A cable chain, 37 mm wide and 20 mm high, starts on the front of a garden robot's carriage plate, climbs over its top and comes down behind, where its middle line is fixed 44 mm behind the plate's front face. This part carries the chain's starting end, which has two M5 holes 20 mm apart, over two M5 threads at the same pitch in the 5 mm plate. The chain must not bend tighter than a radius of 28 mm and can pull with 115 N along the plate if it snags; used outdoors, 1,000 a year.

Bolted straight to the plate, the chain's middle would lie 10 mm in front of it. The loop would then be 54 mm across, a radius of 27 mm, which is too tight. The chain has to stand off by at least 2 mm.

I take 8 mm, which makes the loop (44 + 10 + 8) / 2 = 31 mm in radius, 3 mm above the limit.

The block is as wide as the chain, 37 mm, and 20 mm high, with corners rounded by 3 mm and two 5.5 mm holes. It is cut by laser from acetal sheet and drilled. Acetal is light and does not corrode between the screws and the aluminium plate.

The same two screws clamp chain, block and plate. Their heads press on the chain's nylon, so I draw them to only 1 kN each. At 0.2 friction they hold 400 N, over three times the snag, so the block needs no step or pin.

The model, in FreeCAD:

```python
"""Z chain block."""

import FreeCAD as App
import Part
from FreeCAD import Vector

CELL = 20
M5_CLEAR = 5.5
CHAIN_W = 37
CHAIN_HOLES = 20
Z_CHAIN_BLOCK = 8


def make_z_chain_block():
    block = Part.makeBox(CHAIN_W, CELL, Z_CHAIN_BLOCK, Vector(-CHAIN_W / 2, -CELL / 2, 0))
    corners = [e for e in block.Edges if e.BoundBox.ZLength > Z_CHAIN_BLOCK / 2]
    block = block.makeFillet(3, corners)
    holes = [
        Part.makeCylinder(M5_CLEAR / 2, Z_CHAIN_BLOCK + 2, Vector(x, 0, -1))
        for x in (-CHAIN_HOLES / 2, CHAIN_HOLES / 2)
    ]
    return block.cut(holes)


result = make_z_chain_block()
Part.show(result)
```
